Three of these plugs close the bearing bores of a lathe's headstock, keep the oil in and hold each ball bearing's outer ring endways. Each goes into a 47 mm bore that widens to 51 mm at a shoulder, 11.0 mm from the bearing's face on the left of the headstock and 11.2 mm on the right, where the shaft is to keep 0.2 mm of end play; on the left the wall ends 14 mm from the bearing, and nothing may stand out beyond it. The bearing's inner ring, 28.6 mm in diameter, and the shaft's end turn flush with the outer ring's face and must not be touched, the gears are spur gears without steady thrust, the plug must come out again for a bearing change, and 900 are needed a year.

A plain turned plug does the sealing and the locating at once, and free-cutting steel suits a small part that is all lathe work. The body is 47.08 mm in diameter, so it presses into the 47 mm bore and closes it without a separate seal.

A 50 mm head stops it on the shoulder. The body under the head is 11 mm long: on the left it just meets the bearing, and on the right it leaves the 0.2 mm of play. The depth of pressing therefore needs no measuring, and one plug serves both sides. The head is 3 mm thick, which brings it flush with the left wall.

A recess 35 mm wide and 1 mm deep in the inner face keeps the plug off the turning ring and shaft, so it bears on the outer ring only. An M10 thread in the head is there for a puller. It is 8 mm deep and blind, with 5 mm of steel behind it, so no oil gets through. An M6 would be too weak for this press: 0.08 mm of interference grips the headstock's cast iron at about 80 MPa over 10.5 mm of length, so the plug takes some 12 to 19 kN to draw at a friction of 0.1 to 0.15, and an M6 screw of class 8.8 is good for only 11.6 kN. An M10 screw of the same class is good for 33 kN.

CAD program (OpenSCAD, mm):

```openscad
// Bearing plug 47. Its blind M10 thread is for a puller; an M6 screw would yield before the press lets go.

$fn = 96;

TIGHT_PRESS = 0.08;
BED_X0 = 90;
HEAD_X0 = BED_X0;
PAD_X0 = 118;
PLUG_LONG = PAD_X0 - 14 - HEAD_X0;
PLUG_HEAD = 50;
PLUG_HEAD_T = 3;
eps = 0.01;

// Pressed into a bearing's bore up to its head, which leaves the shaft its end play.
module bore_plug(edge = 0.5) {
    r = (47 + TIGHT_PRESS) / 2;
    head_r = PLUG_HEAD / 2;
    rotate_extrude()
        polygon([
            [0, 0],
            [r - edge, 0],
            [r, edge],
            [r, PLUG_LONG - PLUG_HEAD_T],
            [head_r, PLUG_LONG - PLUG_HEAD_T],
            [head_r, PLUG_LONG - edge],
            [head_r - edge, PLUG_LONG],
            [0, PLUG_LONG]
        ]);
}

difference() {
    bore_plug();
    translate([0, 0, -eps])
        cylinder(d = 35, h = 1 + eps);
    translate([0, 0, PLUG_LONG - 8])
        cylinder(d = 10, h = 8 + eps);
}
```
